A lithium pack rides at the tail of a robot car, where it will be backed into walls. The tray holds and guards it, and comes off to the rear when the pack is changed. Datum: the rearmost line of the rear wheels, x forward; z = 0 is the top of the chassis's lower plate.

- Pack: 17 mm thick along x, 104 mm wide, 30 mm high, 120 g. Foam pads at its ends and top take 1.5 mm each when squeezed.
- An upright shield closes the front at x = 20.5, with 1.5 mm of foam between it and the pack. It rises to z = 35.5, except in a notch 32 mm wide in its middle.
- The lower plate offers two horns beside the shield, with M3 screws from below at x = 11.5, y = ±68. Between the horns there is no plate.
- Motor brackets stand at x = 19, from y = ±62 outward.
- Sockets hang down to z = 37.4.
- Nothing may stand out behind the wheels.
- 2,000 a year.

The tray has to pass a knock from behind into the chassis without squeezing the cells. One laser-cut piece of 2 mm 5052-H32 gives a back, a floor, two ends and two top lips, all bent from the back.

The back is level with the wheels. The inside fits the pack plus its foam, which makes the tray 111 mm wide over its ends and 35.5 mm high, 1.9 mm under the sockets.

The lips end 0.5 mm short of the shield, and the floor's ears 0.5 mm short of the motor brackets. In a hard knock these edges butt, so the chassis takes the blow and not the pack.

The floor is 152 mm wide. It carries the pack across the gap between the horns and reaches both screws, where 4.2 mm holes take press-in nuts. The ends are only 14 mm high and the lips 20 mm wide: enough to back the foam, with room left for the pack's leads.

The part in FreeCAD (millimetres):

```python
"""Battery tray, drawn lying on its back: z = 0 is the back's rear face, z points forward and y up, and y = 0 lies 17.75 mm above the lower plate.
AXLE_X, SHIELD_X, TRAY_X and TRAY_SCREW_X count rearward from the chassis's middle, which is 135 mm ahead of the brief's datum."""

import math
import FreeCAD as App
import Part
from FreeCAD import Vector

WHEELBASE = 190
WHEEL_R = 40
AXLE_X = WHEELBASE / 2
T, BEND_R = 2, 2
BEND_OUT = BEND_R + T
CORNER_R = 3
CLINCH_HOLE = 4.2
SHIELD_X = 114.5
BRACKET_WIDTH = 42
PACK = (17, 104, 30)
PAD_SQUEEZED = 1.5
TRAY_X = AXLE_X + WHEEL_R  # the tray's back is level with the rear wheels
TRAY_HALF, TRAY_HEIGHT, TRAY_GAP = PACK[1] / 2 + PAD_SQUEEZED + T, PACK[2] + PAD_SQUEEZED + 2 * T, 0.5
TRAY_END, TRAY_LIP, TRAY_LIP_Y = 14, 20, 36
TRAY_EAR_HALF, TRAY_SCREW_X, TRAY_SCREW_Y = 76, 123.5, 68


def hinge(x, y, toward):
    """Where a bend starts on the underside: x runs along the bend, y toward the flange."""
    return App.Placement(Vector(x, y, 0), App.Rotation(Vector(0, 0, 1), toward - 90))


def beyond(start, angle, outside=BEND_OUT):
    """The outer face of the flange that follows a bend."""
    a = math.radians(angle)
    offset = Vector(0, outside * math.sin(a), outside * (1 - math.cos(a)))
    return start * App.Placement(offset, App.Rotation(Vector(1, 0, 0), angle))


def folded(base, folds, t=T, radius=BEND_R):
    """A flat base and its folds, each as (start of the bend, angle, width of the bend, flat flange)."""
    pieces = []
    for start, angle, width, flange in folds:
        w = width / 2
        section = Part.Face(Part.makePolygon([
            Vector(-w, 0, 0), Vector(w, 0, 0), Vector(w, 0, t), Vector(-w, 0, t), Vector(-w, 0, 0)]))
        bend = section.revolve(Vector(0, 0, radius + t), Vector(1, 0, 0), angle)
        pieces.append(bend.transformed(start.toMatrix()))
        pieces.append(flange.transformed(beyond(start, angle, radius + t).toMatrix()))
    return base.multiFuse(pieces).removeSplitter()


def flap(width, length, radius=CORNER_R):
    plate = Part.makeBox(width, length, T, Vector(-width / 2, 0, 0))
    corners = [e for e in plate.Edges if e.BoundBox.ZLength > T / 2 and e.CenterOfMass.y > length / 2]
    return plate.makeFillet(radius, corners)


TRAY_SCREWS = [(TRAY_SCREW_X, k * TRAY_SCREW_Y) for k in (-1, 1)]


def battery_tray_blank():
    """A guard round the pack: back, floor, two ends and two lips. In a knock the lips butt on the shield, and the floor's ears on the motor brackets."""
    half_x, half_y, root = TRAY_HALF - BEND_OUT, TRAY_HEIGHT / 2 - BEND_OUT, TRAY_X - BEND_OUT
    reach = root - AXLE_X - BRACKET_WIDTH / 2 - TRAY_GAP
    back = Part.makeBox(2 * half_x, 2 * half_y, T, Vector(-half_x, -half_y, 0))
    floor = Part.makeBox(2 * TRAY_EAR_HALF, reach, T, Vector(-TRAY_EAR_HALF, 0, 0))
    floor = floor.makeFillet(CORNER_R, [e for e in floor.Edges if e.BoundBox.ZLength > T / 2])
    for x, y in TRAY_SCREWS:
        floor = floor.cut(Part.makeCylinder(CLINCH_HOLE / 2, T + 2, Vector(y, root - x, -1)))
    ends = [(hinge(k * half_x, TRAY_END / 2 - half_y, 90 - k * 90), 90, TRAY_END, flap(TRAY_END, reach)) for k in (1, -1)]
    lips = [(hinge(k * TRAY_LIP_Y, half_y, 90), 90, TRAY_LIP, flap(TRAY_LIP, root - SHIELD_X - TRAY_GAP)) for k in (1, -1)]
    return back, [*ends, *lips, (hinge(0, -half_y, -90), 90, 2 * half_x, floor)]


result = folded(*battery_tray_blank())
Part.show(result)
```
